Eight stretched pump tubes end in a tray that a user hooks onto the pump by hand. From the rotor's middle (x along its axis, y away from it, z up), the tray hangs in two slots, 5 mm deep in walls 94 mm apart, closed at y 28 and open from z 7 to 15. The tubes, 2.3 mm thick, come in at z 11.85 and x ±6.5, 15.5, 24.5 and 33.5. Each is held by a block 7 mm wide, 12 mm long and 9.7 mm high, centred at y 48 and set 5 mm either way by an M2 x 20 screw 4.15 mm below the tube. Two slack 0.8 mm wires, which limit the tubes' stretch, come in at x ±45.5 and z 11.85; each ends just inside the wall in a sleeve 2.2 mm thick and 3 mm long. The tubes leave together at the +x end, and a lid closes the top. They pull with 29 N in all; the tray is autoclaved at 121 °C, and 1,000 a year are made.

Steam and many small features point to moulded PP with 30% glass. The tray is 93 x 55 mm with 1.5 mm walls, and every notch opens toward the rim, so the mould needs no slides.

Two tabs reach 103.6 mm across, 0.2 mm short of each slot's bottom. They are 7.6 mm high in an 8 mm slot, with chamfered noses to find it. They are hollow, to keep the walls nearly even: 1.5 mm, and 2.3 mm at the tabs' ends.

The inside is 9.9 mm high, which leaves the blocks 0.2 mm under the lid. Low guides leave them 0.3 mm a side. The adjusting screws' heads bear on a cross rib at y 61.5. Each pulls with 3.6 N, 3 mm above the floor: 3.6 x 3 / 3.4 = 3 MPa at the rib's foot. Notches in the outer wall admit the key.

Five bosses take the lid's screws, three of them in line with the blocks, which push the lid up.

CAD program (CadQuery, mm):

```python
"""Upper housing."""

import cadquery as cq

SIDES = (-1, 1)
DRAFT = 1
SPAN = 94
SLOT_DEPTH = 5
UPPER_SLOT = (28, 7)
DISC_X = 3
NEEDLE_D = 2
NEEDLE_R = 11
TIPS = [(k - 3.5) * 9 for k in range(8)]  # pitch 9
LANE_SHIFT = 2  # over the rotor the tubes run in two groups, clear of the middle disc
LANES = [x + LANE_SHIFT * (1 if x > 0 else -1) for x in TIPS]
TUBE_D = 2.3
TUBE_BORE = 1.3
TUBE_END = 60
WIRE_X = (SPAN - DISC_X) / 2
WRAP_R = NEEDLE_R + NEEDLE_D / 2 + TUBE_D / 2 - TUBE_BORE  # on a needle the bore is pinched shut
SHELL_T, SHELL_L, TAB_L, TAB_H, TAB_LEAD = 1.5, 93, 14, 7.6, 1.2
ANCHOR_TUBE = 7.15
ANCHOR_SCREW = 3
UPPER_Y = (28, 83)
ADJUST_Y = 61.5
UPPER_FLOOR = WRAP_R - ANCHOR_TUBE
UPPER_RIM = UPPER_SLOT[1] + TAB_H
UPPER_SCREWS = [(-41, 54), (0, 54), (41, 54), (0, 35), (-41, 76)]


def both(size):
    return -size / 2, size / 2


def slab(x, y, z, r=0, taper=DRAFT):
    """A block between the given limits, with upright corners of radius r; it narrows from z[0] to z[1] by taper."""
    outline = cq.Sketch().rect(x[1] - x[0], y[1] - y[0])
    if r:
        outline = outline.vertices().fillet(r)
    plane = cq.Plane((sum(x) / 2, sum(y) / 2, z[0]), (1, 0, 0), (0, 0, 1 if z[1] > z[0] else -1))
    return cq.Workplane(plane).placeSketch(outline).extrude(abs(z[1] - z[0]), taper=taper)


def rods(points, d, z, d_end):
    """Cones from z[0] to z[1] at the points."""
    cone = cq.Solid.makeCone(
        d / 2, d_end / 2, abs(z[1] - z[0]), cq.Vector(0, 0, z[0]), cq.Vector(0, 0, 1 if z[1] > z[0] else -1)
    )
    return cq.Workplane("XY").pushPoints(points).eachpoint(lambda loc: cone.moved(loc), True)


def shell(y, rim, end, wall=0):
    """The outside of a tray or cap from its rim to its closed end; with a wall, its inside."""
    return slab(
        both(SHELL_L - 2 * wall),
        (y[0] + wall, y[1] - wall),
        (rim, end + wall * (1 if end < rim else -1)),
        2.5 - wall,
    )


def notches(y, spots, width, rim, depth):
    """Slots in a wall, open to the rim and round about each spot."""
    slots = cq.Workplane("XZ", origin=(0, y, 0))
    for u, z in spots:
        slots = (
            slots.moveTo(u - width / 2, z)
            .threePointArc((u, z - width / 2), (u + width / 2, z))
            .lineTo(u + width / 2 + 0.1, rim)
            .lineTo(u - width / 2 - 0.1, rim)
            .close()
        )
    return slots.extrude(depth, both=True)


def tray_body(y, floor, rim):
    """A cassette half's outside, with the tabs that hook into the pump's slots; the edges of their noses are chamfered."""
    body = shell(y, rim, floor - SHELL_T)
    for s in SIDES:
        ear = slab(
            sorted((s * (SHELL_L / 2 - 5), s * (SPAN / 2 + SLOT_DEPTH - 0.2))),
            (y[0], y[0] + TAB_L),
            (rim, rim - TAB_H),
        )
        body = body.union(ear.faces("<Y").edges().chamfer(TAB_LEAD))
    return body


def tray(y, floor, rim, screws, boss_top):
    body = tray_body(y, floor, rim).cut(shell(y, rim, floor - SHELL_T, SHELL_T))
    for s in SIDES:
        body = body.cut(
            slab(
                sorted((s * (SHELL_L / 2 - 4), s * (SHELL_L / 2 + 3))),
                (y[0] + SHELL_T, y[0] + TAB_L - SHELL_T),
                (rim, rim - TAB_H + SHELL_T),
                0.5,
            )
        )
    return (
        body.cut(notches(y[0], [(x, floor + ANCHOR_TUBE) for x in LANES], TUBE_D + 0.1, rim, 2))
        # for the two wires that limit the tubes' stretch; their sleeves lie behind this wall
        .cut(notches(y[0], [(s * WIRE_X, floor + ANCHOR_TUBE) for s in SIDES], 1, rim, 2))
        .union(rods(screws, 5, (floor, boss_top), 4.5))
        .cut(rods(screws, 1.8, (boss_top, max(floor, boss_top - 10)), 1.6))
    )


screw_z, under_tube = UPPER_FLOOR + ANCHOR_SCREW, WRAP_R - 1.4
housing = tray(UPPER_Y, UPPER_FLOOR, UPPER_RIM, UPPER_SCREWS, UPPER_RIM)

# the calibration screws bear on this rib
housing = housing.union(
    slab((LANES[0] - 6, LANES[-1] + 6), (ADJUST_Y - SHELL_T, ADJUST_Y), (UPPER_FLOOR, under_tube), taper=0.5)
)

for x in (LANES[0] - 9, LANES[4] - 9, *LANES):  # guides of the anchors
    housing = housing.union(
        slab((x + 3.8, x + 5.2), (UPPER_Y[0] + 4, ADJUST_Y - 1), (UPPER_FLOOR, UPPER_FLOOR + 3))
    )

for y in (ADJUST_Y - 1, UPPER_Y[1]):
    housing = housing.cut(notches(y, [(x, screw_z) for x in LANES], 2.2, UPPER_RIM, 2))

# the inlet leads leave here
housing = housing.cut(
    slab((SHELL_L / 2 - 3, SHELL_L), (TUBE_END + 1, UPPER_Y[1] - 3), (UPPER_RIM, under_tube))
)

result = housing
```
